Spacer for a crane trolley, four per crane, 800 a year. It sits on a 24.8 mm pin between the hanger plate, whose face is 7.5 mm from the beam's mid-plane, and a side plate, whose inner face must stand 79 mm from it. This distance sets the gauge of the trolley's wheels, which have only 4 mm of play on the flange in all.

A nut on the pin clamps the stack. At proof load the joint also sees up to 340 N·m of bending, shared by pin and spacer. The beam's flange passes 38 mm above the pin's axis. The spacer is slipped into place by hand while the trolley is closed round the beam, and it stays outdoors at times.

The two faces fix the length: 79 − 7.5 = 71.5 mm. Everything else follows from a stock tube, so the part is one square saw cut at each end.

A mild steel tube of 35 mm with a 4.5 mm wall has a 26 mm bore, which slides easily over the 24.8 mm pin. Its ends give a broad ring, 431 mm² each, for the plates to be clamped against, and that ring is what keeps the side plate square. Were the tube to take all the bending itself, the stress would be 340,000/2,927 = 116 MPa, half of yield.

With a radius of 17.5 mm it stays 20 mm below the flange. Tumbling takes off the burrs, which would otherwise hold the plates apart, and blackening gives light protection without adding to the length.

The part in CadQuery (millimetres):

```python
"""Sleeve."""

import cadquery as cq

SLEEVE_PIPE = (35, 4.5)
SIDE_Z = 79
HANGER_T = 15
SLEEVE_L = SIDE_Z - HANGER_T / 2

result = (
    cq.Workplane("XY")
    .circle(SLEEVE_PIPE[0] / 2)
    .circle(SLEEVE_PIPE[0] / 2 - SLEEVE_PIPE[1])
    .extrude(SLEEVE_L)
)
```
